- Frame and fixed handle of a hand riveter that is held all day, so it must be light. 30,000 a year.
- Datum: x runs back from the nose's centre line, z up from the nose's face, in mm.
- The head turns on an axis through (34.5, 61.5), rising backward at 45°. Its 15.9 mm journal passes into the body; a 27 mm washer bears on the body 1.5 mm behind that point, with 4.6 kN. Inside, a leaf spring 24 mm wide and 46 mm long, its length up the slope, presses on the same wall with 250 N.
- A lever 20 mm wide swings inside on a 6.9 mm pin at (61.4, 68.6), which loads the body with 4.9 kN. The pin allows 32 mm of body width.
- The handle ends by x = 265 and takes 800 N, 20 mm from its end. The lever's stop lands between x = 228 and 262.
- A 2 mm wire loop hinges at (259.5, 52.5).
- A soft grip is pushed onto the handle from behind, up to x = 147. It is made for a handle 25 mm wide and 10.5 mm deep, a little more toward its mouth.
- Three spare nosepieces stow underneath: M8 x 1 threads that end 9.8 mm from their 10 mm hexagons, turned by a ring spanner 18 mm wide.

The body has to be light, stiff and full of seats for other pieces, and 30,000 a year pays for a die. It is cast in aluminium A380 as a channel open upward, so the die needs no slides. Draft is 1° outside and 1.5° inside.

The sloping front wall is 5 mm thick and bored 16 mm for the journal. At the lever's pin the side walls thicken to about 5.3 mm. Each carries 2,450 N, or 2,450 / (5.3 x 6.9) = 67 MPa.

The handle is 12 mm deep where it is bent most. Two 2 mm slots there avoid a thick lump of metal and leave three ribs. With 800 N acting 100 mm away, stress is about 140 MPa against a proof stress of 160. Nearer the end, two pockets leave a rib under the lever's stop.

The nosepieces screw into 12 mm bosses at 16.5 mm pitch, which lets the spanner turn one beside the next. The sloping face, on which the washer turns, the bores and the threads are machined and masked from the powder coat.

CAD program (CadQuery, mm):

```python
"""Body."""

import math

import cadquery as cq

SWIVEL = cq.Plane(origin=(34.5, 0, 61.5), xDir=(1, 0, -1), normal=(1, 0, 1))
JOINT_GAP, SLOPE_WALL, FACING = 1.5, 5, 0.3  # wall and machining stock
ARM = 14
MAIN_PIVOT_AT = 24
PIVOT_D = 7


def on_slope(along, across):
    """The (x, z) of a point given along and across the swivel's axis."""
    point = SWIVEL.toWorldCoords((across, 0, along))
    return point.x, point.z


MAIN_PIVOT = on_slope(MAIN_PIVOT_AT, ARM)
EDGE_R = 1
BODY_BOTTOM, BODY_TOP, BODY_END, HANDLE_TOP, JOG_X = 44.5, 99.5, 263, 55, (119.5, 128.5)
HANDLE_ROOT = [(215, HANDLE_TOP), (142.5, 56.5)]  # it enters the grip a little deeper, to bear the 800 N
BODY_NOSE, BODY_RIM = -26, [*HANDLE_ROOT, (115, 62), (85, 71.5), (57, BODY_TOP), (35.5, BODY_TOP)]
RIM_RADII = [100, 110, 300, 8, 2, 2]
BODY_HALF, ROOT_HALF, HANDLE_HALF, HANDLE_TAPER_X, BODY_DRAFT = 15.5, 13.7, 12.5, (150, 190), 1  # at the underside
FLOOR_T, CHANNEL_HALF, BAY_HALF, CHANNEL_DRAFT = 3, 10.1, 12.2, 1.5
CHANNEL = [(0, BAY_HALF), (48, BAY_HALF), (53, CHANNEL_HALF), (69, CHANNEL_HALF), (74, BAY_HALF), (90, BAY_HALF), (108, CHANNEL_HALF), (125.5, 6.5)]  # x and half width: the walls are thick at the main pin
HANDLE_POCKET = [(208, 2.5), (228, 1.5), (BODY_END - 2, 1.5), (BODY_END - 2, 9.5), (228, 9.5), (208, 7)]  # one each side of a rib that backs the closing stop
CORING_Y, CORING_W, CORING_FLOOR = 4.6, 2, 4  # two slots leave three ribs where the handle is bent most
SPARE_X, SPARE_PITCH = 84, 16.5
SPARES = [SPARE_X + k * SPARE_PITCH for k in range(3)]
PAD_D, PAD_H = 14, 0.4
BOSS_D, BOSS_H = 12, 10
NOSE_THREAD = 8
JOURNAL_D = 16
WALL_INSIDE = JOINT_GAP + SLOPE_WALL
LOOP_PIVOT = (259.5, 52.5)
LOOP_HOLE_D = 2.5


def outline(sketch, corners, radii):
    """A closed wire through corners, rounded by one radius for each."""
    points = [cq.Vector(x, y) for x, y in corners]
    for i, (corner, radius) in enumerate(zip(points, radii)):
        back = (points[i - 1] - corner).normalized()
        on = (points[(i + 1) % len(points)] - corner).normalized()
        half_angle = back.getAngle(on) / 2
        reach = radius / math.tan(half_angle)
        start, end = corner + back * reach, corner + on * reach
        sketch = sketch.lineTo(start.x, start.y) if i else sketch.moveTo(start.x, start.y)
        if radius:
            middle = corner + (back + on).normalized() * (radius / math.sin(half_angle) - radius)
            sketch = sketch.threePointArc((middle.x, middle.y), (end.x, end.y))
    return sketch.close()


def turned(profile, radii):
    """A solid of revolution about z through points (radius, z)."""
    return outline(cq.Workplane("XZ"), profile, radii).revolve(360, (0, 0, 0), (0, 1, 0))


def drafted(profile, height, draft):
    """A solid raised on a profile, its walls leaning outwards."""
    foot = profile.val()
    top = foot.offset2D(height * math.tan(math.radians(draft)), "intersection")[0]
    return cq.Workplane(obj=cq.Solid.makeLoft([foot, top.translate(cq.Vector(0, 0, height))]))


def side_hole(at, d):
    """A hole through the whole width."""
    return cq.Workplane("XZ").moveTo(*at).circle(d / 2).extrude(20, both=True)


def both_sides(z, half, radii):
    """A plan outline at z from the corners and radii of its +y half."""
    corners = [(x, -y) for x, y in half] + half[::-1]
    return outline(cq.Workplane("XY", origin=(0, 0, z)), corners, radii + radii[::-1])


def before_slope(along):
    """All that lies before a plane across the swivel's axis."""
    return cq.Workplane(SWIVEL).workplane(offset=along).rect(300, 100).extrude(-100)


def body_side():
    """The side walls' outline, with stock on the slope."""
    face = JOINT_GAP - FACING
    slope_foot = (SWIVEL.origin.z - BODY_BOTTOM) * math.sqrt(2) + face
    corners = [on_slope(face, BODY_NOSE), on_slope(face, slope_foot + 2), (BODY_END + 2, BODY_BOTTOM - math.sqrt(2)), (BODY_END + 2, HANDLE_TOP)]
    return outline(cq.Workplane("XZ"), corners + BODY_RIM, [2, 0, 0, 0] + RIM_RADII)


def handle_slot():
    start, end = CHANNEL[-1][0] - 2, HANDLE_POCKET[0][0] + 3
    profile = cq.Workplane("XY", origin=((start + end) / 2, CORING_Y, BODY_BOTTOM + CORING_FLOOR)).rect(end - start, CORING_W)
    slot = drafted(profile, BODY_TOP - BODY_BOTTOM, CHANNEL_DRAFT)
    return slot.faces("<Z").edges("|X").fillet(0.6)


def body_channel():
    """The room between the body's walls, with a boss for each spare nosepiece."""
    floor, height = BODY_BOTTOM + FLOOR_T, BODY_TOP - BODY_BOTTOM
    channel = drafted(both_sides(floor, CHANNEL, [0, 4, 4, 4, 4, 20, 20, 2]), height, CHANNEL_DRAFT)
    channel = channel.cut(before_slope(WALL_INSIDE))
    slope_edges = channel.faces("|(1,0,1)").edges("not |Y")
    channel = channel.faces("<Z").edges().add(slope_edges).fillet(1)

    pocket = outline(cq.Workplane("XY", origin=(0, 0, floor)), HANDLE_POCKET, [1.5] * len(HANDLE_POCKET))
    pocket = drafted(pocket, height, CHANNEL_DRAFT).faces("<Z").edges().fillet(1)
    handle_room = pocket.union(handle_slot())
    channel = channel.union(handle_room).union(handle_room.mirror("XZ"))

    boss = turned(
        [(0, 0), (BOSS_D / 2 + 1.5, 0), (BOSS_D / 2 + 1.5, FLOOR_T), (BOSS_D / 2 + 0.3, FLOOR_T), (BOSS_D / 2, BOSS_H), (0, BOSS_H)],
        [0, 0, 0, 0.8, 0, 0],
    )
    for x in SPARES:
        channel = channel.cut(boss.translate((x, 0, BODY_BOTTOM)))
    return channel


def body_casting():
    plan = zip((0, *JOG_X, *HANDLE_TAPER_X, BODY_END), (BODY_HALF, BODY_HALF, ROOT_HALF, ROOT_HALF, HANDLE_HALF, HANDLE_HALF))
    body = drafted(both_sides(BODY_BOTTOM, list(plan), [0, 4, 4, 50, 50, 2]), BODY_TOP - BODY_BOTTOM + 1, BODY_DRAFT)
    body = body.intersect(body_side().extrude(20, both=True))
    body = body.faces(">X").edges(">Z or <Z").fillet(EDGE_R)  # runs on round both walls
    pad = turned([(0, -PAD_H), (PAD_D / 2 - 1, -PAD_H), (PAD_D / 2, 0), (0, 0)], [0, 0, 0, 0])
    for x in SPARES:
        body = body.union(pad.translate((x, 0, BODY_BOTTOM)))
    return body.cut(body_channel())


body = body_casting().cut(before_slope(JOINT_GAP))
body = body.cut(cq.Workplane(SWIVEL).circle(JOURNAL_D / 2).extrude(WALL_INSIDE + 1))
body = body.cut(
    cq.Workplane("XY", origin=(0, 0, BODY_BOTTOM - PAD_H))
    .pushPoints([(x, 0) for x in SPARES])
    .circle(NOSE_THREAD / 2)
    .extrude(BOSS_H + PAD_H)
)
body = body.cut(side_hole(MAIN_PIVOT, PIVOT_D)).cut(side_hole(LOOP_PIVOT, LOOP_HOLE_D))

result = body
```
